A rubber track on a teaching model needs its drive wheel. Students must see the planet gears behind it. Datum is the track's middle plane.
- Track: 26 mm wide, 68 links at 10.6 mm pitch, measured 1.8 mm outside its inner face. Guide horns are 4.4 long, 3.2 wide and 3.2 mm high. It also runs round an 86 mm idler, 220 mm away.
- Journal: 20 mm, from 13.3 mm inboard, where a 26 mm gear ends, to 4.7 mm outboard. Its end is hollow, 16 mm wide; a 15 mm washer and its screw go in there from outboard, after the wheel is on.
- Planet carrier: three pins on a 21 mm radius, with 8 mm shoulders at 13.0 mm inboard and 6 mm ends 3 mm long. M3 thread-forming screws come through them and end 2.1 mm inboard.
- A ring gear, 74.3 mm across, ends 13.8 mm inboard.

Torque: 0.5 N m, and 2.5 N m for seconds in a jam. Speed: 17 rpm straight ahead. Make 200 a year.

The track's length, the idler and their distance leave room for 26 links round this wheel: π x 87.6/26 = 10.6 mm, so its rim is 84 mm. Each of the 26 pockets is 6.6 x 4.2 x 4 mm, which gives a horn play all round as it rolls in.

The disc is 18 mm thick and printed in PETG, outer face down, so the bore stands upright and comes out round. The bore is 20.3 mm and starts 13 mm inboard, so the track pulls within the bearing. A 3 mm lip with a 16 mm hole covers the journal's end.

Three oval windows lie between the pins and show the planets. They leave spokes about 10 mm wide at the narrowest. On the inner side, 10 mm bosses stand 3 mm proud to meet the carrier's pins. Sockets of 6.2 mm take the pin ends, which carry the torque: 2.5/0.021/3 = 40 N each in a jam. The M3 screws bite about 7.6 mm deep behind them.

The model, in FreeCAD:

```python
"""Sprocket. The outer face lies on z = 0, 8 mm outboard of the track's middle plane; the hub points inboard, toward -z."""

import FreeCAD as App
import Part
from FreeCAD import Vector

FINE = 0.3  # on the diameter of a running bore, where journal and bore are both printed upright
SNUG = 0.2  # on the diameter of a pilot or nest
END_PLAY = 0.3
LEAD_IN = 0.5
M3_PILOT = 2.5
SHIM_T = 1
SHIM_NEST = 0.5
SHIM_PLAY = 0.2
SHIM_GAP = SHIM_T - SHIM_NEST + SHIM_PLAY
TRACK_Y = 93
MODULE = 1
SUN_TEETH = 24
PLANET_TEETH = 18
PLANETS = 3
PLANET_ORBIT = MODULE * (SUN_TEETH + PLANET_TEETH) / 2
FRAME_Y = 62.5
RING_Y = FRAME_Y + SHIM_GAP
RING_WEB = 2
HUB_D = 20
SPROCKET_D = 84
SPROCKET_W = 18
SPROCKET_OUT = 101
RECESS_D = 16
SPROCKET_HUB_D, SPROCKET_LIP = 24.5, 3
POCKETS, POCKET_L, POCKET_W, POCKET_DEPTH = 26, 6.6, 4.2, 4
OVAL = [(13, 0), (13.8, 11), (17, 19.3), (22.5, 22.2), (29, 18.8), (33.6, 10), (35, 0)]  # half a sprocket window
PIN_SHOULDER_D = 10
SHOULDER_H = 3
PIN_END_D = 6
PIN_IN = 3
CAGE_SCREW_L = 25
CARRIER_Y = RING_Y + RING_WEB + END_PLAY


def bore(diameter, start, end, lead=(LEAD_IN, LEAD_IN)):
    """Cutter for a hole up along z, with a lead-in at each end that has one."""
    r = diameter / 2
    points = [(0, start), (r + lead[0], start), (r, start + lead[0]), (r, end - lead[1]), (r + lead[1], end), (0, end)]
    outline = [Vector(x, 0, z) for x, z in dict.fromkeys(points)]
    face = Part.Face(Part.makePolygon(outline + outline[:1]))
    return face.revolve(Vector(0, 0, 0), Vector(0, 0, 1), 360)


def polar(shape, count, start_angle=0):
    """Copies of a shape, evenly spaced around z."""
    return [shape.rotated(Vector(0, 0, 0), Vector(0, 0, 1), start_angle + i * 360 / count) for i in range(count)]


oval = Part.BSplineCurve()
oval.interpolate(Points=[Vector(x, y, 0) for x, y in OVAL + [(x, -y) for x, y in OVAL[-2:0:-1]]], PeriodicFlag=True)
window = Part.Face(Part.Wire([oval.toShape()])).extrude(Vector(0, 0, -SPROCKET_W))
sprocket = Part.makeCylinder(SPROCKET_D / 2, SPROCKET_W, Vector(0, 0, -SPROCKET_W))
sprocket = sprocket.cut(polar(window, PLANETS, 180 / PLANETS))
sprocket = sprocket.makeChamfer(LEAD_IN, [e for e in sprocket.Edges if e.BoundBox.ZLength < 0.1])

# pockets for the track's horns
pocket = Part.makeBox(
    2 * POCKET_DEPTH, POCKET_L, POCKET_W,
    Vector(SPROCKET_D / 2 - POCKET_DEPTH, -POCKET_L / 2, TRACK_Y - SPROCKET_OUT - POCKET_W / 2),
)
sprocket = sprocket.cut(polar(pocket, POCKETS))

# hub, and sockets for the carrier's pins and their screws
inner = -SPROCKET_W - SHOULDER_H
hub = Part.makeCylinder(SPROCKET_HUB_D / 2, SHOULDER_H, Vector(0, 0, inner))
shoulder = Part.makeCylinder(PIN_SHOULDER_D / 2, SHOULDER_H, Vector(PLANET_ORBIT, 0, inner))
sprocket = sprocket.multiFuse([hub] + polar(shoulder, PLANETS)).removeSplitter()

socket = bore(PIN_END_D + SNUG, inner, inner + PIN_IN + END_PLAY, lead=(END_PLAY, 0))
pilot = bore(M3_PILOT, inner + PIN_IN + END_PLAY, CARRIER_Y + CAGE_SCREW_L + 2 - SPROCKET_OUT, lead=(END_PLAY, 0))
for cutter in (socket, pilot):
    cutter.translate(Vector(PLANET_ORBIT, 0, 0))
    sprocket = sprocket.cut(polar(cutter, PLANETS))
sprocket = sprocket.cut(bore(HUB_D + FINE, inner, -SPROCKET_LIP, lead=(END_PLAY, 0)))  # runs on the sun's hub
sprocket = sprocket.cut(bore(RECESS_D, -SPROCKET_LIP, 0, lead=(0, END_PLAY)))

result = sprocket
Part.show(result)
```
